- Needed: 960 a year.
- Job: carry a drone's folding outer arm from the hub to its hinge, with the motor's leads inside.
- Distances are from the hub centre, along the arm.
- Hub clamp: two rings with 40.2 mm bores, at 133 to 151 mm and 219 to 237 mm. A vertical M5 bolt passes at 142 mm. The leads need an open end inboard of the clamp, no nearer the centre than 120 mm.
- Hinge sleeve: 40.2 mm bore from 650 mm to a floor at 702 mm, with a vertical M4 bolt at 667 mm.
- Inside: two 4.5 mm leads and one of 3 mm, in a 12 mm sleeve near the hinge, passing beside the bolts.
- Load: 265 N upward at 1,330 mm.
- Rain, dust and fertiliser.

Bending is greatest where the tube leaves the clamp, at 237 mm: 265 × 1.093 = 290 N m. A 40 × 2 mm tube has a section modulus of 2,160 mm³, so it sees 134 MPa. Drawn 7075-T6 carries that with a wide margin. At 0.39 kg a piece, I see no need to pay for carbon.

The tube is sawn to 574 mm, from 128 mm to the hinge's floor, then cross-drilled in a jig and anodised. The jig matters because both bolts are vertical: if the holes are twisted against each other, the hinge pin isn't level.

The holes are 5.5 and 4.5 mm, clear for their bolts. The one at the hinge cuts the most stressed fibres, where the moment is still 176 N m, but it lies inside the clamped sleeve, which shares the load. The 36 mm bore leaves the leads room beside the bolts.

The part in CadQuery (millimetres):

```python
"""Inner tube. It lies along z from its hub end, which is 128 mm from the hub centre; x is vertical on the drone."""

import cadquery as cq

HINGE_R = 710
CLEAR = {3: 3.4, 4: 4.5, 5: 5.5, 6: 6.6}    # clearance holes
TUBE_D, TUBE_WALL, TUBE_ROOT_R = 40, 2, 128
CLAMP_RS = (142, 228)
SLEEVE_FLOOR = 8
INNER_BOLT_X = -43


def sawn_tube(d, wall, length, holes):
    tube = cq.Workplane("XY").circle(d / 2).circle(d / 2 - wall).extrude(length)
    for z, size in holes:
        tube = tube.cut(cq.Workplane("YZ").center(0, z).circle(size / 2).extrude(d, both=True))
    return tube


result = sawn_tube(
    TUBE_D,
    TUBE_WALL,
    HINGE_R - SLEEVE_FLOOR - TUBE_ROOT_R,
    [(CLAMP_RS[0] - TUBE_ROOT_R, CLEAR[5]), (HINGE_R + INNER_BOLT_X - TUBE_ROOT_R, CLEAR[4])],
)
```
